- Upper jaw and side posts of the swivel that carries a sewer crawler's camera.
- Datum: the body's flat end face and its middle; heights from the axle line. The face has M5 threads 23.3 mm to each side at height 3.
- The swivel axis is upright, 9 mm ahead. Its upper pin is 8 mm across and reaches from height 25 down to 9.
- The link's hub sweeps 16.8 mm round that axis; a spring washer on it bears upward at height 14.5. Above that, the link's cheeks, 9.5 to 14 mm off its middle, pass 12 to 12.8 mm ahead of the axis. The covers screwed to the outside of the cheeks have ears that reach back to 11.5 mm ahead of it. Lower down, its shoulders stand 9 mm ahead of the axis and 14 mm to each side. It swings 23 degrees each way.
- A cap sits on top at height 25. Its round nose has a 28 mm radius, its tip 20 mm ahead, and 45 degree flanks; the two must be flush.
- A skid plate closes the underside at height -12.5, with M4 screws 21.5 mm to each side and 5.5 mm ahead.
- Worst load: 800 N fore and aft on the pin. Wet, gritty. 300 a year.

One piece has to hold the pin squarely and leave the link room to swing. I mill it from brass and chrome-plate it: the weight helps the crawler's grip, and 300 a year don't pay for a casting tool.

The upper jaw is 10.5 mm thick and holds the pin by a press fit. 800 N acting 3.3 mm below it gives a peak pressure of about 56 MPa in the bore, which brass bears easily.

The window is 35 mm wide, 0.7 mm clear of the hub's sweep on each side. Beside it the posts stop 11 mm ahead of the body, which leaves the link's shoulders about 1 mm at full swing. Above, the cap's 28 mm nose radius also clears the cheeks, by 0.5 mm at full swing, but the ears of their covers by less than 0.2 mm.

The M5 heads sit in 10 mm wells on 3.5 mm of metal. That leaves only 0.8 mm between well and window, but the clamping goes through the floor, not through that wall.

CAD program (FreeCAD, mm):

```python
"""Front block."""

import math

import FreeCAD as App
import Part
from FreeCAD import Vector

PITCH = {1.6: 0.35, 2: 0.4, 2.5: 0.45, 3: 0.5, 4: 0.7, 5: 0.8, 6: 1.0}  # ISO 261 coarse threads
CLEAR = {1.6: 1.8, 2: 2.2, 2.5: 2.7, 3: 3.4, 4: 4.5, 5: 5.5, 6: 6.6}  # ISO 273 clearance holes
PRESS = 0.02  # interference of the swivel pin in its bore
BELLY, DECK, ROOF = -19, 25, 42
SWIVEL_AT = 9
NOSE_R = 28
NOSE_TIP = 20
NOSE_FLARE = 45
BLOCK_HALF_W, WINDOW_X, WINDOW_TOP, JAMB_Z = 31.5, 17.5, 14.5, 11
BLOCK_SCREWS, BLOCK_SEATS, BLOCK_WELL = [(23.3, 3), (-23.3, 3)], (3.5, 5.5), 10  # seats: metal under the screw heads, here the first; the second is for the block at the body's other end
SKID_TOP = -12.5
SKID_SCREWS = [(21.5, 5.5), (-21.5, 5.5)]
PIVOT_D = 8
Y = Vector(0, 1, 0)
Z = Vector(0, 0, 1)


def prism(x0, z0, x1, z1, top):
    """A box from height `top` down to the skid."""
    return Part.makeBox(x1 - x0, top - SKID_TOP, z1 - z0, Vector(x0, SKID_TOP, z0))


def holes(mouths, way, *steps):
    """Stepped holes; a step is (diameter, depth from the mouth)."""
    return [Part.makeCylinder(d / 2, depth, Vector(*p), way) for d, depth in steps for p in mouths]


def tapped(mouths, way, m, reach):
    """Blind threads for screws that go `reach` deep."""
    return holes(mouths, way, (m, reach + 1.6 * PITCH[m]), (m - PITCH[m], reach + 3.2 * PITCH[m]))


def round_nose():
    """The plan that the nose cap and the front block share."""
    y = ROOF + 1
    c, s = math.cos(math.radians(NOSE_FLARE)), math.sin(math.radians(NOSE_FLARE))
    x, z = NOSE_R * c, NOSE_TIP - NOSE_R + NOSE_R * s
    x_out, z_out = x + 30 * s, z - 30 * c
    nose = Part.Arc(Vector(x, y, z), Vector(0, y, NOSE_TIP), Vector(-x, y, z)).toShape()
    flanks = Part.makePolygon([
        Vector(-x, y, z),
        Vector(-x_out, y, z_out),
        Vector(x_out, y, z_out),
        Vector(x, y, z),
    ])
    return Part.Face(Part.Wire([nose] + flanks.Edges)).extrude(Y * (BELLY - ROOF))


def block_openings(back, seat):
    """A joint block's window, screw wells, pin seat and threads."""
    window = prism(-WINDOW_X, back, WINDOW_X, NOSE_TIP, WINDOW_TOP)
    wells = holes([(x, y, NOSE_TIP) for x, y in BLOCK_SCREWS], Z * -1, (BLOCK_WELL, NOSE_TIP - back - seat), (CLEAR[5], NOSE_TIP - back))
    pin_seat = holes([(0, DECK, SWIVEL_AT)], Y * -1, (PIVOT_D - PRESS, DECK - WINDOW_TOP))
    threads = tapped([(x, SKID_TOP, z) for x, z in SKID_SCREWS], Y, 4, 5.5)
    return [window] + wells + pin_seat + threads


piece = prism(1 - BLOCK_HALF_W, 0, BLOCK_HALF_W - 1, NOSE_TIP + 1, DECK)
piece = piece.common(round_nose())
piece = piece.cut(prism(-BLOCK_HALF_W, JAMB_Z, BLOCK_HALF_W, NOSE_TIP + 1, WINDOW_TOP))
for opening in block_openings(0, BLOCK_SEATS[0]):
    piece = piece.cut(opening)

result = piece.removeSplitter()
Part.show(result)
```
